A limit switch makes and breaks up to 10 A at 115 V, as often as 30 times a minute, between a moving silver contact with a face 2.4 mm across and a fixed one, which is the part wanted here. It sits in a 1.5 mm hole through a brass leg 0.8 mm thick and 4 mm wide, and its face must stand 0.7 mm off the leg, where the moving contact stops after its jump; behind the leg there is a space only 0.75 mm deep and 2.8 mm wide. Each switch has four, so 800,000 are needed a year, for use in a closed housing at -5 to +70 C.

Only the spot where the current is made and broken needs silver, so the contact is a small rivet in the brass leg: about 8 mm3, or 0.08 g at 10.5 g/cm3. Fine silver has a low contact resistance, and is soft enough to be cold headed and then riveted without cracking.

The head is 0.7 mm high, which puts its face where the moving contact stops. All of that height is silver, but not all of it can wear away: when the lever is released, the snap mechanism returns only 0.3 mm past the point where it jumps back, and wear uses that up. On the side that closes when the lever is pushed, the fixed and the moving contact can therefore lose only about 0.3 mm between them before the switch fails to reset. It is 3.2 mm across at the leg, inside the leg's 4 mm, and tapers to a face of 2.8 mm. That is 0.2 mm more all round than the moving face, so the two still meet fully if they are slightly out of line.

The 1.5 mm shank is riveted behind the leg to a second head, 2.3 mm across and 0.4 mm high, which fits the shallow space there. Riveting also presses the silver against the brass, so the joint needs no solder.

CAD program (CadQuery, mm):

```python
"""Fixed contact."""

import cadquery as cq

FIXED_D = 3.2
FIXED_H = 0.7
RIVET_D = 1.5
TERMINAL_T = 0.8
head_d = FIXED_D
head_h = FIXED_H
grip = TERMINAL_T
tail_d = 2.3
tail_h = 0.4

rivet = (
    cq.Workplane("XZ")
    .polyline(
        [
            (0, head_h),
            (head_d / 2 - 0.2, head_h),
            (head_d / 2, 0),
            (RIVET_D / 2, 0),
            (RIVET_D / 2, -grip),
            (tail_d / 2, -grip),
            (tail_d / 2 - 0.2, -grip - tail_h),
            (0, -grip - tail_h),
        ]
    )
    .close()
    .revolve(360, (0, 0, 0), (0, 1, 0))
)

result = rivet
```
